In each fork of a pallet truck a push rod swings the arm that carries the load rollers. This pin joins the rod's sleeve to the arm. All distances are from the middle of the joint.

- The arm's two plates have inner faces at ±46.5 mm and outer faces at ±65.5 mm, with Ø25 seats. Each has a radial M6 thread at ±56 mm.
- The sleeve between them turns on two dry-running bushes, 25 mm bore and 20 mm long, centred at ±35.5 mm.
- The rod pushes with 26 kN, and the sleeve swings about 55° on the pin.
- Nothing may stand out past the plates, which move close inside the fork.
- The pin is pushed in from one side and must be turned into line with the threads once it is in.
- 600 a year; indoors, near the floor.

Each bush presses with 13 kN, 20.5 mm inboard of the middle of its seat. The pin bends with 267 N m all the way between the bushes, which is 175 MPa at Ø25. That is why nothing is cut into it there: no groove, no cross hole.

What holds it sits at the seats, where the bending falls off. At ±56 mm there is a flat-bottomed pocket, Ø9 and about 4.5 deep, for an M6 set screw. The wide pocket forgives a little error in position, and the screws stop the pin from turning and from sliding.

The pin is 130 mm long, so its ends lie 0.5 mm inside the plates. A small hole, Ø3 x 4, off the centre of one end takes a punch for turning it into line. Chamfers of 1 mm lead it in.

The shank runs in bushes at 26 MPa, so it is 16MnCr5, turned, case-hardened and ground to 24.96 mm.

The part in build123d (millimetres):

```python
"""Eye pin."""

import functools
import math
from build123d import *

def polar(radius, angle, centre=(0, 0)):
    return (centre[0] + radius * math.cos(math.radians(angle)), centre[1] + radius * math.sin(math.radians(angle)))


def bearing(a, b):
    return math.degrees(math.atan2(b[1] - a[1], b[0] - a[0]))


T6 = 6.35
T16 = 15.88
T19 = 19.05
PLAY = 0.04
SIDES = (1, -1)  # right, left
MAIN_PIN_D = 25
ARM_X = 46.5
CLOCK_HOLE, CLOCK_AT = (3, 4), (0, 6)  # a punch in this hole turns a pin or an axle into line
FORK_W = 180
FORK_INSIDE = FORK_W / 2 - T6
PLAIN_PINS = {"Arm pin": (FORK_INSIDE - T16 / 2, 86), "Eye pin": (ARM_X + T19 / 2, 65)}  # from the middle to a pocket and to an end
PIN_POCKET = (9, 4.5)


def plain_pin_section(name):
    shank, end = (MAIN_PIN_D - PLAY) / 2, PLAIN_PINS[name][1]
    return [(0, -end), (shank, -end, 1), (shank, end, 1), (0, end)]


DOWN = (Align.CENTER, Align.CENTER, Align.MAX)


def chamfered(points):
    """The corners (r, z) or (r, z, chamfer) of a turned section as plain points."""
    plain = []
    for before, point, after in zip(points[-1:] + points, points, points[1:] + points[:1]):
        plain += [polar(point[2], bearing(point, other), point) for other in (before, after)] if len(point) > 2 else [point]
    return plain


def lathe_section(points):
    return Plane.XZ * Face(Wire.make_polygon(chamfered(points)))


def hole(d, depth):
    Cylinder(d / 2, depth, align=DOWN, mode=Mode.SUBTRACT)


def radial(radius, direction, z=0):
    """Beside the z axis, with z pointing away from it."""
    return Pos(*polar(radius, direction), z) * Rot(0, 0, direction) * Rot(0, 90, 0)


def pin_pockets(name):
    return [radial(MAIN_PIN_D / 2, 0, side * PLAIN_PINS[name][0]) for side in SIDES]


@functools.cache
def make_plain_pin(name):
    with BuildPart() as pin:
        revolve(lathe_section(plain_pin_section(name)), Axis.Z)
        with Locations(*pin_pockets(name)):
            hole(*PIN_POCKET)
        with Locations((*CLOCK_AT, PLAIN_PINS[name][1])):
            hole(*CLOCK_HOLE)
    return pin.part


result = make_plain_pin('Eye pin')
```
